This is the cylinder tube of a pneumatic gripper that works at up to 6 bar in oily press shops; 500 are needed a year. Places are measured from the bore's axis. A 32 mm piston runs in the bore. A 31.95 mm spigot with an O-ring enters each end by 4.5 mm, and between the spigots the piston with its bumper takes 17.8 mm and travels 11.2 mm. The front end piece is 41 wide and 46 high with 6 mm corners, and four M4 screws on a 29 mm square clamp both end pieces together through the tube. Air must cross from one end piece to the other at 5.5 mm to the side and 19 mm up, sealed at each face by a 3.5 x 1 mm O-ring. A 4 mm dowel enters each end by 5 mm, at 7.5 mm to the other side and 18.5 mm down.

Spigots, piston and stroke add up to 9 + 17.8 + 11.2 = 38 mm, which sets the length. The outside is the same all along, so I extrude the 41 by 46 mm section in 6061 and saw it. A plain die is cheap enough for 19 m a year, and it gives the corners and two shallow lines on each side for nothing. Bore, holes and faces are then machined.

Space decides the walls, not pressure. The 4 mm dowel holes leave 1.95 mm to the bore, where 6 bar makes only 0.6 × 16/1.95 = 4.9 MPa. The air passage is 3 mm. Its recesses are 0.8 mm deep, which squeezes the 1 mm cord by a fifth, and 5.35 mm wide, so the 5.5 mm ring is gripped by its rim and stays put during assembly.

Hard anodising gives the seal a hard track. I bore 32.02 mm to leave room for the coat, and chamfer both mouths so that the rings enter uncut.

CAD program (FreeCAD, mm):

```python
"""Barrel."""

import math
import FreeCAD as App
import Part
from FreeCAD import Vector

BODY_W, BODY_H, BODY_R = 41, 46, 6
LINE_H, LINE_DEPTH = 14, 0.5  # two V lines along each side
EDGE = 0.3
LEAD_IN = 0.5
BARREL_L = 38
BORE = 32
OXIDE = 0.01
TIE_PITCH = 29
TIE_HOLE = 4.5
DOWEL_D = 4
DOWEL_SEAT = 5
BARREL_DOWEL = (-7.5, -18.5)
AIR_D, PASSAGE = 3, (5.5, 19)  # way to the rod side
RECESS_D = 5.35
RECESS = 0.8
TIES = [(a * TIE_PITCH / 2, b * TIE_PITCH / 2) for a, b in ((1, 1), (-1, 1), (-1, -1), (1, -1))]


def half_section(corners):
    """The (radius, z) section of a turned piece."""
    points = [Vector(x, 0, z) for x, z in corners]
    return Part.Face(Part.makePolygon(points + points[:1]))


def turned(corners):
    return half_section(corners).revolve(Vector(0, 0, 0), Vector(0, 0, 1), 360)


def dowel_hole(d, depth=DOWEL_SEAT):
    """The room of a blind hole along +z, with its drill point and its lead-in."""
    r = d / 2
    depth += LEAD_IN
    return turned([(0, 0), (r + EDGE, 0), (r, EDGE), (r, depth),
                   (0, depth + r * math.tan(math.radians(20)))])


def side_lines():
    lines = []
    for x in (-BODY_W / 2, BODY_W / 2):
        for y in (-LINE_H, LINE_H):
            points = [Vector(x + LINE_DEPTH, y, 0), Vector(x, y + LINE_DEPTH, 0),
                      Vector(x - LINE_DEPTH, y, 0), Vector(x, y - LINE_DEPTH, 0)]
            face = Part.Face(Part.makePolygon(points + points[:1]))
            lines.append(face.extrude(Vector(0, 0, BARREL_L)))
    return lines


barrel = Part.makeBox(BODY_W, BODY_H, BARREL_L, Vector(-BODY_W / 2, -BODY_H / 2, 0))
upright = [e for e in barrel.Edges if abs(e.CenterOfMass.z - BARREL_L / 2) < 1]
barrel = barrel.makeFillet(BODY_R, upright)
rims = [e for e in barrel.Edges if abs(e.CenterOfMass.z - BARREL_L / 2) > 1]
barrel = barrel.makeChamfer(EDGE, rims)
barrel = barrel.cut(side_lines())

r = BORE / 2 + OXIDE
barrel = barrel.cut(turned([(0, 0), (r + LEAD_IN, 0), (r, LEAD_IN * math.sqrt(3)),
                            (r, BARREL_L - LEAD_IN * math.sqrt(3)),
                            (r + LEAD_IN, BARREL_L), (0, BARREL_L)]))

for x, y in TIES:
    barrel = barrel.cut(Part.makeCylinder(TIE_HOLE / 2, BARREL_L, Vector(x, y, 0)))

barrel = barrel.cut(Part.makeCylinder(AIR_D / 2, BARREL_L, Vector(*PASSAGE, 0)))
for z in (0, BARREL_L - RECESS):
    barrel = barrel.cut(Part.makeCylinder(RECESS_D / 2, RECESS, Vector(*PASSAGE, z)))

for z, angle in ((0, 0), (BARREL_L, 180)):
    hole = dowel_hole(DOWEL_D)
    hole.Placement = App.Placement(Vector(*BARREL_DOWEL, z), App.Rotation(Vector(1, 0, 0), angle))
    barrel = barrel.cut(hole)

result = barrel.removeSplitter()
Part.show(result)
```
